Warm air leaves a fan-less transformer cabinet at front and rear, just under this lid, which must also keep off drips from overhead pipes and come away in the hands of one fitter, at 25 kg or less. It rests on the top edges of two side walls, 736 mm deep and 1060 mm apart over their outer faces, with M6 nuts 18 mm below those edges at ±106 and ±318 mm from the middle. The front and rear panels' outer faces stand 370 mm from the middle; from 152 mm below the side walls' top edges they lean inward at 50° from upright, over a width of 1005 mm, and at least 0.14 m² must stay open above them in all; the yearly need is 400.

A shallow tray sheds water and locates itself on the side walls. It is laser-cut from 2 mm DC01, bent down on four sides and powder-coated, and weighs about 15 kg, within one fitter's limit.

- **752 mm deep.** The front and rear lips hang 4 mm outside the panels' faces, so water falls clear of them.
- **1067 mm wide.** This leaves 1.5 mm of play at each side wall, so the lid drops on without forcing.
- **Lips 46 mm deep.** They reach past the screw line, 20 mm below the top, yet leave 85 mm to the leaning panels: 2 × 85 × 1005 mm = 0.17 m². A deeper lip would narrow the outlet.
- **Closed corners without welding.** Below small bend reliefs, the front and rear lips run the full width, and the side lips end 0.4 mm short of them.
- **Eight 7.5 mm holes, in the side lips only.** The outlets stay free of fixings.

The model, in CadQuery:

```python
"""Cover."""

import cadquery as cq

HEIGHT = 1314
COVER_DEPTH, COVER_WIDTH, COVER_LIP = 752, 1067, 46
SHEET = 2
RELIEF = 1
CORNER_GAP = 0.4
SCREW_CLEAR = 7.5
SIDE_SCREW_XS = [212 * (k - 1.5) for k in range(4)]
COVER_SCREW_Z = 1294


def folded(across, along, rim, thickness, radius):
    """A sheet with its two x sides bent down, from its outer sizes and its inside radius."""
    base = cq.Workplane("XY", origin=(0, 0, -rim))
    outer = (
        base.box(across, along, rim, centered=(True, True, False))
        .edges("|Y and >Z")
        .fillet(radius + thickness)
    )
    inner = (
        base.box(across - 2 * thickness, along, rim - thickness, centered=(True, True, False))
        .edges("|Y and >Z")
        .fillet(radius)
    )
    return outer.cut(inner)


def tray(length, width, rim):
    """A sheet with four rims bent down and relieved corners; its outer face lies on z = 0."""
    relief = 2 * (2 * SHEET + RELIEF)
    sides = folded(length, width - relief, rim, SHEET, SHEET)
    ends = folded(width, length - relief, rim, SHEET, SHEET).rotate((0, 0, 0), (0, 0, 1), 90)
    return sides.union(ends)


ear = COVER_LIP - 2 * SHEET - RELIEF

# the lips run on to close the corners
lip_plane = cq.Workplane("XY", origin=(0, 0, -COVER_LIP))
side_lips = (
    lip_plane.rarray(COVER_DEPTH - SHEET, 1, 2, 1)
    .rect(SHEET, COVER_WIDTH)
    .extrude(ear)
)
end_lips = (
    lip_plane.rarray(1, COVER_WIDTH - SHEET, 1, 2)
    .rect(COVER_DEPTH - 2 * (SHEET + CORNER_GAP), SHEET)
    .extrude(ear)
)

screw_holes = (
    cq.Workplane("XZ")
    .pushPoints([(x, COVER_SCREW_Z - HEIGHT) for x in SIDE_SCREW_XS])
    .circle(SCREW_CLEAR / 2)
    .extrude(COVER_WIDTH, both=True)
)

result = (
    tray(COVER_DEPTH, COVER_WIDTH, COVER_LIP)
    .union(side_lips)
    .union(end_lips)
    .cut(screw_holes)
)
```
